Each servo ships with one lever that turns its output into the pull of a 1 mm wire rod, hooked in at up to 11.5 mm from the axis, with shorter settings for finer movement. It fits a steel spline of 25 teeth, 3.9 mm over the tips and 3.5 mm at the roots, that reaches 2.6 mm down from the shaft's end; the servo's roof lies 2.65 mm below that end and must not be touched, and an M2.3 × 5.4 mm screw with a 4.2 mm head goes into a thread 5 mm deep in the shaft. The rod carries 2.5 kg in normal work and 94 N at the farthest setting if the servo stalls against it, the shaft takes a side load of 70 N at most, no lost motion is allowed on the spline, and 10,000 a year are to be made.

Twenty-five fine teeth inside a blind socket would be slow to cut but add almost nothing per piece in a mould, and 10,000 a year pays for one. PA6-GF30 is stiff enough for the arm and yields enough for a tight socket: it is 0.015 mm smaller all round than the spline, so it pushes on without play. A cone at the mouth starts it.

The socket ends under a 1 mm web that the screw clamps on the shaft's end, so 4.4 mm of screw is engaged. The hub stops 0.2 mm above the roof.

The arm is 2 mm thick and tapers from the 6.2 mm hub to the tip. At the hub's edge a stall at full torque bends it with 94 N × 8.4 mm / 9.4 mm³ = 84 MPa. Three 1.2 mm holes sit at 6.5, 9 and 11.5 mm. The mould parts under the arm, and the core half forms the socket.

A stall at the servo's full 1.08 N m would overload the shaft at every hole: the rod would pull with 94 N at 11.5 mm, 120 N at 9 mm and 166 N at 6.5 mm, against the 70 N allowed. No lever within 11.5 mm cures that, so the designer of the servo's controller is asked to limit the torque to 70 N × 6.5 mm = 0.45 N m at most, scatter included; normal work takes 0.28 N m. A stall then pulls with 39 N at 11.5 mm, 50 N at 9 mm and 69 N at 6.5 mm, so the three holes can stay where they are. The lever can't guard the shaft by itself, and ships only with servos that have this limit.

The model, in CadQuery:

```python
"""Horn. Z runs up the output axis from the hub's lower end, 2.45 mm below the shaft's end.

SHAFT_TOP_Z, HORN_Z and HORN_TOP_Z are heights above the servo's bottom face.
"""

import math
import cadquery as cq

SHAFT_TOP_Z = 31.2
SPLINE_TEETH, SPLINE_D, SPLINE_ROOT_D, SPLINE_LAND = 25, 3.9, 3.5, 0.1  # 25T micro servo spline, 4 mm size
HORN_Z, HORN_HUB_D, HORN_WEB_T, HORN_ARM_T = 28.75, 6.2, 1, 2
HORN_REACH, HORN_TIP_R, HORN_HOLE_D, HORN_HOLE_PITCH, HORN_HOLES = 11.5, 1.7, 1.2, 2.5, 3  # the inmost hole sets the controller's torque limit, 0.45 N m
HORN_EDGE_R, HORN_SCREW_HOLE_D = 0.8, 2.5
SPLINE_GRIP = 0.015  # on the radius: the socket is a push fit, with no lost motion
HORN_TOP_Z = SHAFT_TOP_Z + HORN_WEB_T
LEAD_IN = 0.15


def polar(radius, angle):
    return radius * math.cos(angle), radius * math.sin(angle)


def spline_points(grip=0):
    step, tip, root = 2 * math.pi / SPLINE_TEETH, SPLINE_D / 2 - grip, SPLINE_ROOT_D / 2 - grip
    land = SPLINE_LAND / SPLINE_D
    tooth = ((root, land - step / 2), (tip, -land), (tip, land), (root, step / 2 - land))
    return [polar(r, k * step + angle) for k in range(SPLINE_TEETH) for r, angle in tooth]


def horn_outline(z):
    lean = math.asin((HORN_HUB_D / 2 - HORN_TIP_R) / HORN_REACH)
    (hub_x, hub_y), (tip_x, tip_y) = (polar(r, math.pi / 2 + lean) for r in (HORN_HUB_D / 2, HORN_TIP_R))
    return (
        cq.Workplane("XY", origin=(0, 0, z))
        .moveTo(hub_x, -hub_y)
        .threePointArc((HORN_HUB_D / 2, 0), (hub_x, hub_y))
        .lineTo(tip_x - HORN_REACH, tip_y)
        .threePointArc((-HORN_REACH - HORN_TIP_R, 0), (tip_x - HORN_REACH, -tip_y))
        .close()
    )


height = HORN_TOP_Z - HORN_Z
horn = horn_outline(height - HORN_ARM_T).extrude(HORN_ARM_T)
horn = horn.faces(">Z").edges().fillet(HORN_EDGE_R)
horn = horn.union(cq.Workplane("XY").circle(HORN_HUB_D / 2).extrude(height - HORN_ARM_T))

# 25T socket
socket = cq.Workplane("XY").polyline(spline_points(SPLINE_GRIP)).close().extrude(height - HORN_WEB_T)
lead_in = (
    cq.Workplane("XZ")
    .polyline([(0, 0), (SPLINE_D / 2 + LEAD_IN, 0), (SPLINE_D / 2 - 3 * LEAD_IN, 4 * LEAD_IN), (0, 4 * LEAD_IN)])
    .close()
    .revolve(360, (0, 0, 0), (0, 1, 0))
)
horn = horn.cut(socket).cut(lead_in)

horn = horn.faces(">Z").workplane(origin=(0, 0, height)).hole(HORN_SCREW_HOLE_D)
horn = (
    horn.faces(">Z")
    .workplane(origin=(0, 0, height))
    .pushPoints([(k * HORN_HOLE_PITCH - HORN_REACH, 0) for k in range(HORN_HOLES)])
    .hole(HORN_HOLE_D)
)

result = horn
```
